A small servo closes a fruit gripper through a toothed crank, and the gear on the servo is to be designed. The servo stalls at 1 N m and has a 25-tooth spline, 5.9 mm across, which starts at a shoulder 7 mm across, 12 mm above the underside of its mounting ears, and is 3.4 mm long, with an M3 thread in its end. The crank has 32 teeth of module 1 and is 5 mm thick, from 11 to 16 mm above the ears' underside. It should get about 1.5 N m at stall, after some 7% of friction loss. The servo's distance from the crank isn't fixed yet. The crank turns less than 50° back and forth, some thousands of times a season, with grease and under a cover. Twenty a year.

The torque sets the ratio: 1.5 / 0.93 = 1.61, and 32 / 1.61 gives 20 teeth. That is above the 17 where standard teeth begin to be undercut, and puts the servo 26 mm from the crank.

The blank is turned from C45 steel, broached for the spline, hobbed and blackened. Plastic would be quieter, but the fine spline has to carry the full stall torque in 3.4 mm of length.

The gear is 6 mm wide and starts where the spline does, at 12 mm. It therefore overlaps the crank by 4 mm, and the load lies right over the spline, so no outer bearing is needed. It stands out past the spline's end, and a screw with a washer can draw it down.

At stall the teeth carry 1,000 / 10 = 100 N. With a form factor of 0.32 the root sees 100 / (4 x 1 x 0.32) = 78 MPa, low for this steel. A 0.5 mm chamfer helps it onto the spline.

CAD program (FreeCAD, mm):

```python
"""Gripper pinion. The crank meshes right over its spline.
z = 0 is the end toward the servo, 12 mm above the underside of the servo's ears; z points away from the servo."""

import math
import FreeCAD as App
import Part
from FreeCAD import Vector

LEAD_IN = 0.5
SPLINE_D = 5.9
SPLINE_ROOT = 5.3
SPLINE_TEETH = 25
MODULE, BACKLASH = 1, 0.06
GRIPPER_TEETH = 20
GRIPPER_PINION_W = 6


def polar(radius, degrees):
    return Vector(radius * math.cos(math.radians(degrees)), radius * math.sin(math.radians(degrees)), 0)


def lead_in(shape, d, size=LEAD_IN):
    """Chamfers the mouth of the hole at the origin."""
    cone = Part.makeCone(d / 2 + size, d / 2, size)
    cone.rotate(Vector(0, 0, 0), Vector(0, 0, 1), 90)  # keeps the seam off the spline's corners
    return shape.cut(cone)


def gear_face(teeth):
    """Involute teeth of 20 degrees, one of them on +x."""
    pitch = teeth * MODULE / 2
    base, tip, root = pitch * math.cos(math.radians(20)), pitch + MODULE, pitch - 1.25 * MODULE
    involute = lambda r: math.tan(a := math.acos(min(1, base / r))) - a
    half = lambda r: math.degrees((math.pi * MODULE / 2 - BACKLASH) / (2 * pitch) + involute(pitch) - involute(r))
    start = max(base, root)
    radii = [start + (tip - start) * (k / 4) ** 1.5 for k in range(5)]
    edges = []
    for middle in (360 * k / teeth for k in range(teeth)):
        rising, falling = ([polar(r, middle + side * half(r)) for r in radii] for side in (-1, 1))
        for points in (rising, falling[::-1]):
            curve = Part.BSplineCurve()
            curve.interpolate(points)
            edges.append(curve.toShape())
            if points is rising:
                edges.append(Part.Arc(rising[-1], polar(tip, middle), falling[-1]).toShape())
        gap = [middle + half(start), middle + 180 / teeth, middle + 360 / teeth - half(start)]
        if root < start:
            edges.append(Part.LineSegment(polar(start, gap[0]), polar(root, gap[0])).toShape())
        edges.append(Part.Arc(*(polar(root, a) for a in gap)).toShape())
        if root < start:
            edges.append(Part.LineSegment(polar(root, gap[2]), polar(start, gap[2])).toShape())
    return Part.Face(Part.Wire(edges))


def spline_corners(play=0):
    return [polar((SPLINE_D, SPLINE_ROOT)[k % 2] / 2 + play, 180 * k / SPLINE_TEETH) for k in range(2 * SPLINE_TEETH)]


def splined_gear(teeth, width):
    """Teeth round the servo's spline."""
    corners = spline_corners(0.01)
    spline = Part.Face(Part.makePolygon(corners + corners[:1]))
    gear = gear_face(teeth).extrude(Vector(0, 0, width))
    gear = gear.cut(spline.extrude(Vector(0, 0, width)))
    return lead_in(gear, SPLINE_ROOT)


pinion = splined_gear(GRIPPER_TEETH, GRIPPER_PINION_W)

result = pinion
Part.show(result)
```
